A window robot clings to the glass by the vacuum of a small radial fan. Design its wheel, 60,000 a year.

It turns at 17,000 rpm, clockwise seen from the motor, and should hold 2.5 kPa at 4 l/s on a motor of 22 mN m. Heights count from the floor plate under it. Air enters through a 40 mm hole in that floor. The shaft comes from above: a shoulder at 14 mm, then 4 mm diameter down to 1.4 mm, with an M4 thread on the last 5 mm for a nut 3.2 mm high.

The roof is at 12 mm, with a dome to 15 mm within a radius of 19 mm. The side wall comes no nearer than 40.3 mm to the axis. The air carries mist and fine dust. The wheel must run smoothly enough for a household, so plan how it will be balanced.

Pressure follows rim speed, and 76 mm at 17,000 rpm gives 68 m/s. With warm air at 1.16 kg/m³, a slip of 0.85 and 62% of the work as pressure, that is about 2.8 kPa. It leaves more than 2 mm to the side wall.

I die cast it in aluminium. The bore is 3.99 mm, a light press on the 4 mm shaft that goes on warm, and metal keeps that grip where plastic would creep. Thirteen vanes lean backward and meet the rim at 52°. They are 8.5 mm high, and thicken from 1 mm at the free edge to 1.7 mm at the back plate, so the casting draws straight out.

The back plate is 1.2 mm thick. Its rim carries a ring 3 mm wide and 0.7 mm high as stock for balancing, drilled away between the vanes. Rim, ring, hub and bore are turned in one chucking, so they run true to each other. The hub stops short of the floor to leave room for the nut.

The model, in CadQuery:

```python
"""Impeller. Heights count from the vanes' free edge, which runs 0.8 mm above the floor plate."""

import math
import cadquery as cq

IMPELLER_D = 76
VANE_H = 8.5
VANES = 13
BACK_T = 1.2
VANE_LINE = ((20, 0), (28, 20), (36.8, 33))  # radius and angle; it meets the rim at 52 degrees
IMPELLER_BORE = 3.99
IMPELLER_HUB = 8.6
HUB_Z = 5
HUB_TOP = 13.2
BALANCE_RING = (3, 0.7)  # width and height of the stock on the back's rim that balancing drills away


def impeller_back():
    """Radius and height of the corners of the impeller's back, from the hub's end out to the rim."""
    hub, rim, back, (wide, high) = IMPELLER_HUB / 2, IMPELLER_D / 2, VANE_H + BACK_T, BALANCE_RING
    return [(hub, HUB_TOP), (hub + 0.15, back + 1), (hub + 1.15, back), (rim - wide - high, back), (rim - wide, back + high), (rim, back + high)]


def make_impeller():
    """Backward-curved vanes; it turns clockwise, seen from the motor. Rim, ring, hub and bore are turned in one chucking, and the bore is a light press on the shaft."""
    line = [(r * math.cos(math.radians(a)), r * math.sin(math.radians(a))) for r, a in VANE_LINE]
    sections = [
        cq.Workplane("XY", origin=(0, 0, z)).moveTo(*line[0]).threePointArc(line[1], line[2]).offset2D(thick / 2).val()
        for z, thick in ((0, 1), (VANE_H, 1.7))
    ]
    vane = cq.Solid.makeLoft(sections, True)
    vanes = cq.Workplane("XY").polarArray(0, 0, 360, VANES).eachpoint(lambda loc: vane.moved(loc))

    profile = [(0, HUB_Z), (IMPELLER_HUB / 2, HUB_Z), (IMPELLER_HUB / 2 + 0.2, VANE_H), (IMPELLER_D / 2, VANE_H), *reversed(impeller_back()), (0, HUB_TOP)]
    return (
        cq.Workplane("XZ")
        .polyline(profile)
        .close()
        .revolve(360, (0, 0), (0, 1))
        .union(vanes)
        .edges()
        .filter(lambda e: abs(e.Center().z - VANE_H) < 0.01 and e.Length() < IMPELLER_D)
        .fillet(0.3)
        .faces(">Z")
        .workplane(origin=(0, 0, HUB_TOP))
        .cskHole(IMPELLER_BORE, IMPELLER_BORE + 0.4, 90)
    )


result = make_impeller()
```
